Needed: the piston of a double-acting air cylinder that drives a gripper. Heights are from its lower face, which lands on the cylinder floor.

- Bore 32 mm; 16.7 mm from floor to end plug; stroke 7 mm.
- The rod, 7.96 mm across, must seat 4 mm above the lower face. It carries a 6 × 1 mm O-ring on a 6.4 mm root near its end.
- An M4 countersunk screw comes from above through the rod and pulls 2.5 kN. Its head must not stand out.
- Bought rings to carry: O-ring 28 × 2, slit guide ring 2.5 × 1.55, and O-ring 4 × 1 on the screw's shank.
- Air up to 8 bar on either side, so 603 N up or 643 N down, plus side load from the rod.
- 1,000 a year.

Floor to plug less the stroke leaves 16.7 − 7 = 9.7 mm of height. Of this, 8.2 mm is the disc with its two grooves, and 1.5 mm is a 14 mm hub that meets the plug and keeps air room around itself.

Aluminium 6061-T6 is turned from bar, with socket, outside and grooves in one chucking so that they are concentric. The disc is 31.6 mm across: the guide ring runs on the bore, and the metal stays off it. The seal groove's 28.6 mm root squeezes the O-ring by 15%.

The rod's socket opens with a 20° cone for its small O-ring. Above it, a 5.6 mm gland under the countersink seals the screw's shank. The gland leaves the smallest standard head only 20 mm² of seat, so (2,500 + 603) / 20 = 155 MPa. That is the most loaded spot.

The part in FreeCAD (millimetres):

```python
"""Piston. Origin in the face that meets the bore floor; its hub meets the plug."""

import math
import FreeCAD as App
import Part
from FreeCAD import Vector

M4_SINK = 9.2
LEAD_ANGLE, LEAD = 20, 0.5  # cones that a seal is pushed over: from the axis, and their rise a side
LEAD_SLOPE = math.tan(math.radians(LEAD_ANGLE))
LEAD_L = LEAD / LEAD_SLOPE
BORE = 32
PISTON_D, PISTON_LAND, PISTON_EDGE = 31.6, 1, 0.4  # it runs on its guide ring, and its lands stay clear of the bore
PISTON_HUB_D, PISTON_HUB_H, PISTON_SOCKET_H = 14, 1.5, 4
PISTON_GROOVE_D = 28.6
PISTON_GROOVE_W = 2.6
GUIDE_T = 1.55
GUIDE_PLAY = 0.08
GUIDE_GROOVE_W = 2.6
GLAND_D = 5.6
GLAND_H = 3.8
ROD_D = 8
ROD_BORE = 4.2
GUIDE_GROOVE_D = BORE - GUIDE_PLAY - 2 * GUIDE_T
PISTON_T = 3 * PISTON_LAND + PISTON_GROOVE_W + GUIDE_GROOVE_W
PISTON_H = PISTON_T + PISTON_HUB_H
PISTON_GROOVE_Z, GUIDE_GROOVE_Z = PISTON_LAND + PISTON_GROOVE_W / 2, PISTON_T - PISTON_LAND - GUIDE_GROOVE_W / 2

piston = Part.makeCylinder(PISTON_D / 2, PISTON_T)
piston = piston.makeChamfer(PISTON_EDGE, [e for e in piston.Edges if isinstance(e.Curve, Part.Circle)])
piston = piston.fuse(Part.makeCylinder(PISTON_HUB_D / 2, PISTON_H)).removeSplitter()

for z, root, width in ((PISTON_GROOVE_Z, PISTON_GROOVE_D, PISTON_GROOVE_W), (GUIDE_GROOVE_Z, GUIDE_GROOVE_D, GUIDE_GROOVE_W)):
    base = Vector(0, 0, z - width / 2)
    groove = Part.makeCylinder(BORE / 2, width, base).cut(Part.makeCylinder(root / 2, width, base))
    piston = piston.cut(groove)

# The countersink is 90 degrees, so it is as deep as it is wide a side
sink_h = (M4_SINK - GLAND_D) / 2
piston = piston.cut(Part.makeCylinder(GLAND_D / 2, GLAND_H, Vector(0, 0, PISTON_H - GLAND_H)))
piston = piston.cut(Part.makeCone(GLAND_D / 2, M4_SINK / 2, sink_h, Vector(0, 0, PISTON_H - sink_h)))
piston = piston.cut(Part.makeCylinder(ROD_BORE / 2, PISTON_H))

piston = piston.cut(Part.makeCone(ROD_D / 2 + LEAD, ROD_D / 2, LEAD_L))
piston = piston.cut(Part.makeCylinder(ROD_D / 2, PISTON_SOCKET_H - LEAD_L, Vector(0, 0, LEAD_L)))

result = piston.removeSplitter()
Part.show(result)
```
